The rotating neck of a handling arm needs closing at its lower end, and the same part has to carry two brakes. Datum is the vertical turning axis.

A bearing housing of 145 mm diameter passes through the middle. A tube of 250 mm outside diameter and 4 mm wall stands on top. The brakes hang below at −105° and +112° from the arm's forward direction. Each has two M8 threads, 142 mm out radially and 56 mm to either side of its radius, and brakes a disc 46 mm lower with 1,200 N.

Eight M12 socket screws lie further down on a 180 mm circle. A long 10 mm key must reach each of them from above when the neck is turned. The arm's tilt puts up to 16 kN between tube and housing, in this part's plane. Oil mist, indoors; we build 20 a year.

Everything here lies in one plane, so one laser-cut plate does it: 8 mm S355, welded to the housing and to the tube. Pressing on the housing over 145 × 8 mm, 16 kN gives 14 MPa.

The disc is 260 mm across, which leaves a 5 mm ledge outside the tube for the weld. The bore is 145.2 mm, a slip fit for the housing.

Two tabs, 140 mm wide, reach out to 156 mm and carry the brakes through 9 mm holes. They are part of the plate, so the brake force crosses no extra joint.

The key holes need care. Centred on the screws' own 180 mm circle, 36 mm holes would break into the bore. On a 198 mm circle they span radii from 81 to 117 mm. That leaves 8 mm of metal to the bore and 4 mm to the tube's inner wall, and the key, at 90 mm, still passes.

The model, in FreeCAD:

```python
"""Neck ring. Closes the neck below; its two tabs carry the slew brakes."""

import FreeCAD as App
import Part
from FreeCAD import Vector

PLATE = 8
CLEAR = {4: 4.5, 5: 5.5, 6: 6.6, 8: 9, 10: 11, 12: 13.5, 16: 16.5, 20: 22}
FLANGE_BOLTS = 8
SLEW_DISC_D = 296
HOUSING_D = 145
CALIPER_TAB = 14
EAR_X = -6
CALIPER_SCREW = 56
CALIPER_ANGLES = (-105, 112)  # from the arm's forward direction, which is +x
NECK_D = 250
ACCESS_D = 36
ACCESS_CIRCLE = 198

O, Z = Vector(0, 0, 0), Vector(0, 0, 1)

x, half = SLEW_DISC_D / 2 + EAR_X, CALIPER_SCREW + CALIPER_TAB
tab = Part.makeBox(x + CALIPER_TAB - 100, 2 * half, PLATE, Vector(100, -half, 0))
corners = [
    e for e in tab.Edges
    if abs(e.CenterOfMass.x - (x + CALIPER_TAB)) < 0.01 and abs(e.CenterOfMass.z - PLATE / 2) < 0.01
]
tab = tab.makeFillet(8, corners)

# the disc's seam lies inside the first tab
disc = Part.makeCylinder(NECK_D / 2 + 5, PLATE).rotated(O, Z, CALIPER_ANGLES[0])
piece = disc.multiFuse([tab.rotated(O, Z, a) for a in CALIPER_ANGLES]).removeSplitter()

holes = [Part.makeCylinder(HOUSING_D / 2 + 0.1, PLATE + 2, Vector(0, 0, -1))]
access = Part.makeCylinder(ACCESS_D / 2, PLATE + 2, Vector(ACCESS_CIRCLE / 2, 0, -1))
for i in range(FLANGE_BOLTS):
    holes.append(access.rotated(O, Z, i * 360 / FLANGE_BOLTS))
for a in CALIPER_ANGLES:
    for s in (-1, 1):
        screw = Part.makeCylinder(CLEAR[8] / 2, PLATE + 2, Vector(x, s * CALIPER_SCREW, -1))
        holes.append(screw.rotated(O, Z, a))

result = piece.cut(holes)
Part.show(result)
```
